For a steered wheel we weld a bracket from a level top plate and an upright face plate, both S235 and 12 mm thick. It needs a stiffener on each side, and that is your part: 160 a year.

Datum is the point where the vertical kingpin axis crosses the wheel's axle. The top plate's underside is 70 mm above it, and the plate reaches 76 mm inboard. The face plate's inner face is 115 mm outboard and runs down to 80 mm below the axle; its lower corners have a 10 mm radius. Both plates are 170 mm wide. Between the stiffeners a gearbox 118 mm wide has to slide in from the inboard side.

The wheel's centre is 230 mm outboard. Its load with shock is 4.4 kN upward. Mud, stones and wet grass reach everything.

The wheel tries to fold the bracket open with 4.4 kN × 0.23 m = 1,010 N m. A plate in the plane of that moment resists it best, so each side gets a flat gusset of 8 mm S235, laser-cut and welded along both plates.

It runs along the top plate from 40 mm inboard of the kingpin to the face plate, and down the face plate to 68 mm below the axle. It stops there because the face plate's corner radius begins at 70 mm. The lower edge slants between the two ends, where little load flows.

On the kingpin axis the gusset is still 66 mm deep. Two of them have a section modulus of 2 × 8 × 66² / 6 = 11,600 mm³. Even without help from the top plate, the stress is 87 MPa, against a yield of 235.

Flush with the bracket's sides, the pair leaves 154 mm between them for the 118 mm gearbox.

CAD program (CadQuery, mm):

```python
"""Knuckle gusset. Drawn from the kingpin and the axle, with y up."""

import cadquery as cq

AXLE_Z = 290
CARRIER_Z = 505
GEAR_W = 20
GEARBOX_L = 115
KNUCKLE_T = 12
KNUCKLE_DROP = 80
GUSSET_T = 8
KNUCKLE_BOSS_T = 8
CARTRIDGE_L = 105
GEAR_Z = CARRIER_Z - CARTRIDGE_L - GEAR_W
KNUCKLE_Z = GEAR_Z - KNUCKLE_BOSS_T
KNUCKLE_RISE = KNUCKLE_Z - AXLE_Z

top = KNUCKLE_RISE - KNUCKLE_T
result = (
    cq.Workplane("XY")
    .polyline([
        (-40, top),
        (-40, top - 25),
        (GEARBOX_L - 45, 12 - KNUCKLE_DROP),
        (GEARBOX_L, 12 - KNUCKLE_DROP),
        (GEARBOX_L, top),
    ])
    .close()
    .extrude(GUSSET_T)
)
```
